An elbow joins a floodlight's fixed arm to a lamp and gives the lamp two axes. Datum: the arm's end face and the level tilt axis through it.

- Arm: a 10.8 mm stud with two opposite keys, 14.8 mm across and 70° wide each. A washer 18 mm across, under a 4.2 mm screw, seats 10 mm from the face.
- Lamp: upright swing axis 14 mm out; its seat plane is 12.5 mm below the tilt axis, and the lamp starts 0.3 mm lower. Its socket is 11.1 mm across and 9.7 mm deep, with two opposite arcs 15.1 mm across and 150° wide. It takes the same washer and screw.
- Friction rings: 15 mm bore, 2.5 mm cord, one per joint.
- Cap: closes the elbow's outer end once the arm's screw is in. Its elastic plug is 19.8 mm across and 2.8 mm long, under a rim 21.6 mm across.
- Travel: tilt 80°, swing 50°, with firm stops. At mid-tilt the arm's keys point along the swing axis, with the leads in the lower one; at mid-swing the lamp's arcs centre on the line of the tilt axis.
- Two 1.1 mm leads pass through both joints.
- Load: 50 N up or down on the lamp's tip, 104 mm from the swing axis.
- Outdoors, in sun and rain.
- Two per light, one at each end of the arm: 200,000 a year.

Sun and a bending load lead to ASA, injection-moulded with a slide for each of the three ends. The shape is alike front and back, so one mould serves both ends of the arm.

The barrel is 24 mm across and starts 0.3 mm from the arm. Its socket has two 150° arcs; with 70° keys in them, the tilt stops after 80°. A groove leaves the friction ring 1.95 mm of height, a 22% squeeze.

Below it, a 23 mm stub carries a 10.8 mm stud with 100° keys, which gives the 50° swing. The push bends this stud with 50 × 104 = 5,200 N·mm. That is about 28 MPa at full swing, against some 42 MPa at yield, and the root is filleted by 0.6 mm.

The leads run through a slot in one key. Slots on both sides core out the corner between barrel and stub, but the hub round the socket stays thick and may sink.

CAD program (OpenSCAD, mm):

```openscad
/* Elbow. x runs outward along the tilt axis, y up and z to the front.
The origin is on the tilt axis, 17 mm inside the arm's end face. */

$fn = 96;

DRAFT = 1.0;
KEY_DRAFT = 0.6;
HEAD_SWINGS = [0, 50];
HEAD_SIZE = [15, 10];
GAP = 0.3;
PLAY = 0.15;
TAKE_UP = 0.7;
STUD_R = 5.4;
KEY_R = 7.4;
ROOT_FILLET = 0.6;
WEB_ANGLE = 30;
PIVOT_WALL = 3.3;
GROOVE_W = 3;
GROOVE_H = 1.65;
PILOT_R = 1.72;
PILOT_DEPTH = 2.3;
WASHER_R = 9;
WASHER_T = 1.5;
NOTCH_X = 4.4;
NOTCH_W = 5.9;
HORN_X = NOTCH_X + 2 * PLAY;
HORN_W = NOTCH_W - 2 * PLAY;
WIRE_R = 5.2;
WIRE_SLOT = [3.5, 2.1];
SEAT = 3.0;
ARM_W = 34;
BARREL_R = 12;
ELBOW_X = 31;
ELBOW_END = 43;
ELBOW_DROP = 12.5;
LUG_R = 11.5;
LUG_BORE = 9.7;
// cores out the corners between an elbow's barrel and its stub
STUB_CORE = [9, 2, 3.5];
STUB_CORE_Y = -9.4;
ELBOW_BARREL = ELBOW_END - ARM_W / 2 - GAP;

FILLET_STEPS = 12;
eps = 0.01;

function rise(run, angle = DRAFT) = run * tan(angle);

function span(travel) = travel[1] - travel[0];

function horn_top(size) = size[1] + WASHER_T + 0.3;

// A pivot's frame: on the face that bears the stud, z along the stud, x toward the wires.
module elbow_pivot() {
    translate([ARM_W / 2, 0, 0]) rotate([0, 90, 0]) rotate(-90) children();
}

module stub_pivot() {
    translate([ELBOW_X, -ELBOW_DROP, 0]) rotate([90, 0, 0]) children();
}

// A solid about z through points [radius, z].
module turned(outline) {
    rotate_extrude() polygon(outline);
}

// A round post along z that narrows from start to end.
module post(radius, start, end, draft = DRAFT) {
    turned([
        [0, start],
        [radius, start],
        [radius - rise(abs(end - start), draft), end],
        [0, end]
    ]);
}

// The drafted side of a stud or key, with a fillet at z = 0 and a foot below it.
function flank(radius, height, fillet) =
    let (reach = fillet * (1 - sin(KEY_DRAFT)) / cos(KEY_DRAFT))
    concat(
        [[radius + reach, -1]],
        fillet > 0
            ? [for (i = [0 : FILLET_STEPS])
                let (a = 90 - (90 - KEY_DRAFT) * i / FILLET_STEPS)
                [radius + reach - fillet * cos(a), fillet - fillet * sin(a)]]
            : [[radius, 0]],
        [[radius - rise(height, KEY_DRAFT), height]]
    );

module round_flank(radius, height, fillet) {
    turned(concat(flank(radius, height, fillet), [[0, height], [0, -1]]));
}

module key(radius, angle, height, fillet) {
    intersection() {
        round_flank(radius, height, fillet);
        intersection_for (side = [1, -1])
            rotate(side * (90 + angle / 2))
                rotate([90, 0, 0])
                    linear_extrude(4 * radius, center = true)
                        polygon(concat(
                            flank(0, height, fillet),
                            [[-2 * radius, height], [-2 * radius, -1]]
                        ));
    }
}

module keyed(height, angle, play = 0, fillet = 0) {
    round_flank(STUD_R + play, height, fillet);
    for (turn = [0, 180])
        rotate(turn) key(KEY_R + play, angle, height, fillet);
}

// One key runs on as a horn, which keeps the washer from turning and carries the leads past it.
module stud(size, travel) {
    top = horn_top(size);
    seat = size[1] - TAKE_UP;
    difference() {
        keyed(top, 180 - WEB_ANGLE - span(travel), fillet = ROOT_FILLET);
        difference() {
            translate([0, 0, seat]) cylinder(h = top, r = WASHER_R);
            translate([HORN_X, -HORN_W / 2, seat - eps])
                cube([KEY_R, HORN_W, top + 2 * eps]);
        }
    }
}

// A slot along x that goes down from z = 0, tapered for the mould.
module slot(size, depth) {
    hull()
        for (side = [1, -1])
            translate([side * (size[0] - size[1]) / 2, 0, -depth])
                cylinder(
                    h = depth + eps,
                    r1 = size[1] / 2 - rise(depth),
                    r2 = size[1] / 2 + rise(eps)
                );
}

// A slot for two leads.
module wire_slot(depth) {
    rotate(90) slot(WIRE_SLOT, depth);
}

// Blind pilot for the pivot screw, a slot for the leads through the horn and a blind core in the other key.
module stud_holes(size) {
    top = horn_top(size);
    post(PILOT_R + rise(eps, KEY_DRAFT), size[1] - TAKE_UP + eps, -PILOT_DEPTH, KEY_DRAFT);
    translate([WIRE_R, 0, top]) wire_slot(top + PIVOT_WALL + 1);
    translate([-WIRE_R, 0, top]) wire_slot(top);
}

// Bore for the stud, the arcs in which its keys travel from web to web, and the O-ring's groove.
module socket_holes(size) {
    inner = size[0] / 2;
    outer = inner + GROOVE_W;
    floor_z = GAP + GROOVE_H;
    keyed(size[1] + eps, 180 - WEB_ANGLE, PLAY);
    turned([[inner, 0], [outer, 0], [outer, floor_z], [inner, floor_z]]);
}

// The inside of a knuckle over its hub, with a seat for a cap in the mouth.
module socket_room(size, bore, length) {
    hub = size[1];
    mouth = GAP + length;
    wall = bore - 0.3;
    turned([
        [0, hub],
        [wall - rise(mouth - SEAT - hub), hub],
        [wall, mouth - SEAT],
        [bore, mouth - SEAT],
        [bore + rise(SEAT + eps), mouth + eps],
        [0, mouth + eps]
    ]);
}

module elbow() {
    difference() {
        union() {
            elbow_pivot() post(BARREL_R, GAP, GAP + ELBOW_BARREL, 0);
            stub_pivot() post(LUG_R, 0, -ELBOW_DROP, 0);
            stub_pivot() stud(HEAD_SIZE, HEAD_SWINGS);
        }
        elbow_pivot() socket_room(HEAD_SIZE, LUG_BORE, ELBOW_BARREL);
        elbow_pivot() socket_holes(HEAD_SIZE);
        stub_pivot() stud_holes(HEAD_SIZE);
        for (side = [0, 1])
            mirror([0, 0, side])
                translate([ELBOW_X, STUB_CORE_Y, LUG_R])
                    slot(STUB_CORE, STUB_CORE[2]);
    }
}

elbow();
```
